- The ring at the mouth of a steam chamber against which the door's gasket seals.
- Datum: chamber axis, and the plane of the shell's front end.
- Behind it: the shell, 247 mm bore and 2 mm wall, and round that a 20 mm thick plate whose front face is flush with the shell's end. The plate's webs above and below the bore are 20 to 24 mm wide.
- In front: a silicone gasket touching between radii 126 and 138.6 mm.
- It passes through a 287 mm hole in the cabinet's front sheet, whose outer face is 6 mm ahead of the datum. The seal must stand at least 3 mm proud of that sheet.
- Eight silicone pads of the tray rack, four at each end, slide in through the mouth with almost no play.
- At 3 bar, hinge and latch bend plate and rim together with 0.64 kN·m. Steam to 134 °C, vacuum.
- 3,000 pieces a year.

The ring needs a flat, smooth face and must also stiffen the mouth. It is 304, like the vessel it is welded to. A laser-cut blank is turned from both sides, because a hot-rolled face is too rough and uneven to seal.

It is 10 mm thick, which puts the sealing face 4 mm proud of the sheet. The thickness also counts for strength. The plate alone, 20 mm thick, would see about 215 MPa. That is the yield of 304 when cold, and at 134 °C the yield is only about 150 MPa. With the rim the depth is 30 mm: 2 × 18.5 × 30² / 6 = 5,550 mm³, and the stress falls to about 115 MPa, some three quarters of the hot yield.

The outside is 284 mm, so it clears the sheet's hole by 1.5 mm all round. The bore matches the shell's 247 mm and leaves no step. Its front edge has a 3 mm round that leads the rack's pads in. That leaves a flat face from radius 126.5 to 141.5 mm. The gasket's innermost 0.5 mm lies on the start of the round, which drops only 0.04 mm there. The outer edge has a 0.5 mm chamfer.

CAD program (FreeCAD, mm):

```python
"""Rim."""

import FreeCAD as App
import Part
from FreeCAD import Vector

BORE_R = 123.5
SHELL_Y = (6, 400)
RIM_R, RIM_Y, RIM_EDGE = 142, -4, 3
RIM_T = SHELL_Y[0] - RIM_Y


def rod(d, start, end):
    """A round along z."""
    return Part.makeCylinder(d / 2, abs(end - start), Vector(0, 0, min(start, end)))


def sawn(d, length, bore=0):
    piece = rod(d, 0, length)
    if bore:
        piece = piece.cut(rod(bore, 0, length))
    return piece


def top_edges(shape, radius):
    """The circles of this radius on the top face."""
    return [
        e
        for e in shape.Edges
        if isinstance(e.Curve, Part.Circle)
        and abs(e.Curve.Radius - radius) < 1e-4
        and abs(e.Curve.Center.z - RIM_T) < 1e-4
    ]


rim = sawn(2 * RIM_R, RIM_T, 2 * BORE_R)
rim = rim.makeFillet(RIM_EDGE, top_edges(rim, BORE_R))
rim = rim.makeChamfer(0.5, top_edges(rim, RIM_R))

result = rim
Part.show(result)
```
